A plastic gear drives the shaft on which a robot's leg swings. The hub between them passes the torque on and also ends the swing.

Distances are along the axis, from the front face of the shaft's bearing, which is flush with its plate.
- Shaft: 8 mm, with a key 2 mm wide that stands 0.8 proud, from 2 to 16 mm, its ends round.
- Bearing: the hub must touch only its inner ring, 10.5 mm across.
- Gear: from 1 to 19 mm. It has a recess 24 mm across and 2 deep at its back, then a 14.93 mm bore, 14 deep, to be pressed on.
- Stop: a fixed 3 mm dowel, 10.3 mm from the axis and opposite the key, reaches out to 2.6 mm. The swing must end at ±22°.
- Torque: up to 6 N m, reversing.
- Quantity: six a year.

Short of the stop, the key is the hardest-worked spot. 6 N m at 4 mm radius is 1500 N, on 0.8 x 12 mm of keyway flank: 156 MPa. 7075-T6 takes that with about three times in hand and stays light. The hub is turned, its keyway broached and its notch milled.

A nose, 10.4 mm across and 0.5 long, bears on the inner ring and keeps the rest off the plate. Across a whole nose, the keyway would leave a skin only 0.1 to 0.2 mm thick, which can tear in broaching and get into the bearing. So the nose is milled open there, 2 mm wide and 0.5 deep, before the keyway is broached; the rest of it still bears on the ring. Next comes a flange 23.6 mm across, which fits the gear's recess, and then the 15 mm barrel, which is knurled for the gear. At 16.8 mm long, the hub ends 0.2 mm short of the bottom of the gear's bore.

The flange doubles as the stop. A notch opposite the keyway straddles the dowel. Each flank stands 30.4° from the middle: 22° of swing, and 8.4° for the dowel's own radius. No separate stop arm is needed. At the stop, 6 N m presses a flank on the dowel with 590 N, along a line only 2.1 mm long. By Hertz that is about 1900 MPa, so the aluminium takes a dent. Once this is 0.6 mm wide, the pressure is down to the yield strength, some 500 MPa. The dent is then 0.03 mm deep, and the swing runs on by less than 0.2°.

The model, in CadQuery:

```python
"""Hip hub. Keyed to the hip shaft, and knurled for the gear. Its nose bears on the outer bearing, and the notch in its flange meets the stop pin."""

from math import asin, radians, tan
import cadquery as cq

HIP_SWING = 20
LEAD_IN = 0.3
HIP_GEAR_W = 18
HIP_RECESS_DEPTH = 2
HIP_GEAR_GAP = 1
HIP_GEAR_WALL = 2
HIP_HUB_D, HIP_HUB_L, HIP_FLANGE_D, HIP_NOSE_D, HIP_NOSE_L = 15, HIP_GEAR_GAP + HIP_GEAR_W - HIP_GEAR_WALL - 0.2, 23.6, 10.4, 0.5
HIP_FLANGE_END = HIP_GEAR_GAP + HIP_RECESS_DEPTH
HIP_STOP = HIP_SWING + 2
STOP_PIN_D = 3
STOP_PIN_R = 10.3
NOTCH_FLANK = radians(HIP_STOP) + asin(STOP_PIN_D / 2 / STOP_PIN_R)
STOP_NOTCH = [(-x, way * x * tan(NOTCH_FLANK)) for x, way in ((7.7, -1), (13, -1), (13, 1), (7.7, 1))]
STOP_NOTCH_R = 1.6
HIP_SHAFT_D = 8
KEY_W = 2
KEYWAY_TO = 5


def turned(*points):
    """A piece that is turned about Z, from its half section (radius, z)."""
    return cq.Workplane("XZ").polyline(points).close().revolve(360, (0, 0, 0), (0, 1, 0))


bore, nose, flange, r = HIP_SHAFT_D / 2, HIP_NOSE_D / 2, HIP_FLANGE_D / 2, HIP_HUB_D / 2
notch = cq.Sketch().polygon(STOP_NOTCH + STOP_NOTCH[:1]).vertices().fillet(STOP_NOTCH_R).reset()

result = (
    turned((bore + LEAD_IN, 0), (nose, 0), (nose, HIP_NOSE_L), (flange, HIP_NOSE_L), (flange, HIP_FLANGE_END), (r, HIP_FLANGE_END),
           (r, HIP_HUB_L - LEAD_IN), (r - LEAD_IN, HIP_HUB_L), (bore, HIP_HUB_L), (bore, LEAD_IN))
    .cut(cq.Workplane().box(KEYWAY_TO, KEY_W, HIP_HUB_L, centered=(False, True, False)))
    .cut(cq.Workplane().box(HIP_NOSE_D, KEY_W, HIP_NOSE_L, centered=(False, True, False)))  # opens the nose, where the keyway would leave a thin skin
    .cut(cq.Workplane().placeSketch(notch).extrude(HIP_FLANGE_END))
)
```
